This plate ties a quadcopter's four arm brackets together at the top and carries its camera gimbal (0.5 kg) and electronics, inside a fuselage 100 mm wide, or 77 at the nose; 150 are needed a year. With x from the centreline and y rearward from amid the rotors, M3 screws pass into the brackets at x ±41.5, y -147, -120, 16 and 36, and into the nose shell at ±38, -198; gimbal dampers need 7 mm holes at ±29, y -240 and -214, and M3 threads are wanted at ±30, y -188 and -144; ±26, -110; ±40, y -72 and -8; and ±15.25, y -51.25 and -20.75. A gimbal motor, 37 mm across at its top and 31 below, is fitted from beneath at 0, -234, a drain well 64.2 wide starts at y 1 and a battery 71.2 wide at y 27, and each front bracket pushes inward with 105 N.

The plate is a flat strut with many holes, so I laser-cut it from 2 mm 6061-T6. Two millimetres give an M3 screw only four turns, so the fourteen threads are self-clinching nuts and posts in 4.2 mm holes. These decide the alloy: common steel clinch parts need a sheet of 80 HRB at most, or they seat badly and can push out. The stronger 7075-T6 has about 87 HRB, which is too hard for them; 6061-T6 has about 60, and its yield strength of some 275 MPa is still ample for the stress below.

A notch 42 mm wide, open at the nose, passes the gimbal motor's top with 2.5 mm to spare each side, then leaves 5.5 mm beside its body for sway. At the rear the plate forks round the well and battery into two prongs, 10.3 mm wide beside the pack, which reach the rear brackets.

Six windows take out mass. The widest leave side rails of 11.5 mm. Beside the front brackets, cross webs of 5 mm remain: even one alone would see 105 / (5 x 2) = 10.5 MPa. Screw holes are 3.4 mm, which lets the brackets settle before they are tightened.

The part in build123d (millimetres):

```python
"""Upper plate."""

import math
from build123d import *

FRONT_PIVOT = (90, -139)
REAR_PIVOT = (76, 27)
CLINCH_HOLE = 4.2  # in 6061-T6; 7075-T6 is too hard for steel clinch parts
CLEAR = {2.5: 2.9, 3: 3.4}  # clearance holes
SEAM = 0.3
FLARE_Y = -200
THROAT_Y = -163
BAY_DECK_Y = (-84, 1)
DECK_POSTS = [(x, y) for x in (-40, 40) for y in (-72, -8)]
TRAY_WALL = 1.1
WELL_HALF = 31
PLATE_T = 2
PLATE_HALF = 46.5
UPPER_PLATE_Y = (-248, 46)
FRAME_SCREW_X = 41.5
NOSE_SCREWS = [(-38, -198), (38, -198)]
FC_Y = -36
FC_HOLE_PITCH = 30.5
DRIVER_Y = -166
DRIVER_HOLES = [(x, y) for x in (-30, 30) for y in (-22, 22)]
RADIO_Y = -110
RADIO_EAR_X = 26
PACK_HALF = 35.6
PACK_Y = (27, 198)
PACK_PLAY = 0.6
ROOT_SCREW_IN = 5
FRONT_ROOT_Y, REAR_ROOT_Y = (-13, 24), (-16, 14)
YAW_Y = -234
DAMPER_HOLE = 7
DAMPERS = [(x, y) for x in (-29, 29) for y in (-240, -214)]
YAW_WELL_D = 42
FC_HOLES = [(x * FC_HOLE_PITCH / 2, y * FC_HOLE_PITCH / 2) for x in (-1, 1) for y in (-1, 1)]
ADD = Mode.ADD
CUT = Mode.SUBTRACT


def at_each(places, offsets):
    return [(x + u, y + v) for x, y in places for u, v in offsets]


def both_sides(points):
    """The corners of one half of an outline, and their mirror image."""
    return [*points, *[(-p[0], *p[1:]) for p in reversed(points)]]


def outline(points):
    """A sketch through corners (x, y), or (x, y, radius) where the corner is rounded."""
    corners = []
    for a, p, b in zip([points[-1], *points], points, [*points[1:], points[0]]):
        at = Vector(*p[:2])
        u, w = (Vector(*a[:2]) - at).normalized(), (Vector(*b[:2]) - at).normalized()
        half, r = math.radians(u.get_angle(w)) / 2, sum(p[2:])
        corners.append([at + u * (r / math.tan(half)), at + (u + w).normalized() * (r / math.sin(half) - r), at + w * (r / math.tan(half))] if r else [at])
    with BuildSketch() as sketch:
        with BuildLine():
            for corner, following in zip(corners, [*corners[1:], corners[0]]):
                if len(corner) == 3:
                    ThreePointArc(*corner)
                if (following[0] - corner[-1]).length > 1e-6:
                    Line(corner[-1], following[0])
        make_face()
    return sketch.sketch


def rect(width, height, at=(0, 0), r=0):
    return outline([(at[0] + i * width / 2, at[1] + j * height / 2, r) for i, j in ((1, -1), (1, 1), (-1, 1), (-1, -1))])


def prism(sketch, start, end, axis="z", mode=ADD):
    """Extrudes a sketch between two places along an axis; it is drawn in (x, y), (x, z) or (y, z)."""
    low, high = sorted((start, end))
    plane = {"x": Plane.YZ.offset(low), "y": Plane.XZ.offset(-high), "z": Plane.XY.offset(low)}[axis]
    extrude(plane * sketch, high - low, dir=plane.z_dir, mode=mode)


def rods(d, start, end, spots=((0, 0),), axis="z", mode=ADD):
    with BuildSketch() as sketch:
        with Locations(*spots):
            Circle(d / 2)
    prism(sketch.sketch, start, end, axis, mode)


def holes(d, start, end, spots=((0, 0),), axis="z"):
    rods(d, start, end, spots, axis, CUT)


FRONT_ROOT = [FRONT_PIVOT[1] + y for y in FRONT_ROOT_Y]
REAR_ROOT = [REAR_PIVOT[1] + y for y in REAR_ROOT_Y]


def root_screws(root_y):
    return [(x, y) for x in (FRAME_SCREW_X, -FRAME_SCREW_X) for y in (root_y[0] + ROOT_SCREW_IN, root_y[1] - ROOT_SCREW_IN)]


DRIVER_POSTS = at_each([(0, DRIVER_Y)], DRIVER_HOLES)
PLATE_NUTS = [*DECK_POSTS, *at_each([(0, FC_Y)], FC_HOLES), (-RADIO_EAR_X, RADIO_Y), (RADIO_EAR_X, RADIO_Y)]
FORK_SCREWS = root_screws(FRONT_ROOT) + root_screws(REAR_ROOT)

y0, y1 = UPPER_PLATE_Y
well, side, nose = YAW_WELL_D / 2, PACK_HALF + PACK_PLAY, WELL_HALF + TRAY_WALL + 0.5
half = [(well, YAW_Y + well, well - 1), (well, y0, 2), (37, y0, 5), (PLATE_HALF - 3, FLARE_Y - 4, 10), (PLATE_HALF - 3, THROAT_Y, 10), (PLATE_HALF, THROAT_Y + 8, 10), (PLATE_HALF, y1, 3), (side, y1, 3),
        (side, PACK_Y[0] - PACK_PLAY - SEAM, 1), (nose, PACK_Y[0] - PACK_PLAY - SEAM, 2), (nose, BAY_DECK_Y[1] - 0.5, 1)]
with BuildPart() as part:
    prism(outline(both_sides(half)), 0, PLATE_T)
    for width, length, at in ((50, 62, (0, -175)), (68, 11, (0, -133.5)), (38, 26, (0, -110)), (70, 36, (0, -74.5)), (70, 21, (0, -36)), (66, 9, (0, -11))):
        prism(rect(width, length, at, 3.5), 0, PLATE_T, mode=CUT)
    holes(CLEAR[3], 0, PLATE_T, FORK_SCREWS + NOSE_SCREWS)
    holes(DAMPER_HOLE, 0, PLATE_T, DAMPERS)
    holes(CLINCH_HOLE, 0, PLATE_T, DRIVER_POSTS + PLATE_NUTS)

result = part.part
```
